Four small radiators cool a drone's fuel cell in the downwash of its rotors, and each needs its set of cooling fins: 120 sets a year. Three straight aluminium tubes, 5 mm outside, run parallel in one plane, 20 mm apart, between two header bars whose facing sides are 276 mm apart. The fins are brazed to these tubes. The arm that carries the radiator runs parallel to them, and its surface is 36 mm from the middle tube's axis. Air comes down square to the plane of the tubes at up to 4.9 m/s and 25 °C, but the 45 mm at one end lie outside the rotor's disc. Each radiator has to shed about 350 W with coolant below 80 °C, and should add as little mass and drag as possible.

350 W from coolant below 80 °C into 25 °C air leaves under 55 K. At about 60 W/m²K that takes some 0.11 m² of surface. 108 plates of 58 x 10 mm, at 2.5 mm pitch, would have 0.112 m² after the tube holes and run about 52 K above the air if all were in the wind. But the end outside the disc sheds less: it holds 15% of the set, and if it shed nothing, the rest would run about 61 K above the air. The coolant could then reach 86 °C, 6 K too much. So I take 134 plates at 2 mm pitch, which have 0.139 m². With 40 mm of the fins outside the disc, still 15%, they run about 49 K above the air on the same reckoning, which puts the coolant at 74 °C. The 26 extra plates add 7 g. Closer plates let less air through, so the 80 °C still needs a test.

The plates stand across the tubes, so the downwash goes straight through 10 mm of depth. The set is 266.2 mm long and leaves about 5 mm to each header. At 58 mm wide it stays 7 mm clear of the arm.

Each plate is 0.2 mm brazing sheet, laser cut with its three 5.1 mm holes and folded at both ends, except the last, which stays flat. The folded flanges space the plates 1.8 mm apart, so the stack sets its own pitch in the furnace and closes its sides. The sheet brings its own filler to the tube joints. Holes of 5 mm would have no play on the 5 mm tubes, and the plates would not slide on. At 5.1 mm they do, and the filler has a gap of 0.05 mm all round.

CAD program (FreeCAD, mm):

```python
"""Fin stack. Plates with a flange at each end, stacked along z."""

import FreeCAD as App
import Part
from FreeCAD import Vector

CORE_W = 58
CORE_H = 10
FIN_T = 0.2
FIN_PITCH = 2
FIN_COUNT = 134
CORE_TUBE_D = 5
CORE_HOLE_D = CORE_TUBE_D + 0.1  # slides onto the tube, and leaves the filler 0.05 all round
CORE_TUBE_PITCH = 20
FIN_L = (FIN_COUNT - 1) * FIN_PITCH + FIN_T
CORE_TUBES = (-CORE_TUBE_PITCH, 0, CORE_TUBE_PITCH)

fins = Part.makeBox(CORE_W, CORE_H, FIN_L, Vector(-CORE_W / 2, -CORE_H / 2, 0))
holes = [Part.makeCylinder(CORE_HOLE_D / 2, FIN_L + 2, Vector(x, 0, -1)) for x in CORE_TUBES]
fins = fins.cut(holes)

gap_w = CORE_W - 2 * FIN_T
gaps = [
    Part.makeBox(gap_w, 2 * CORE_H, FIN_PITCH - FIN_T, Vector(-gap_w / 2, -CORE_H, FIN_T + k * FIN_PITCH))
    for k in range(FIN_COUNT - 1)
]
fins = fins.cut(gaps)

result = fins
Part.show(result)
```
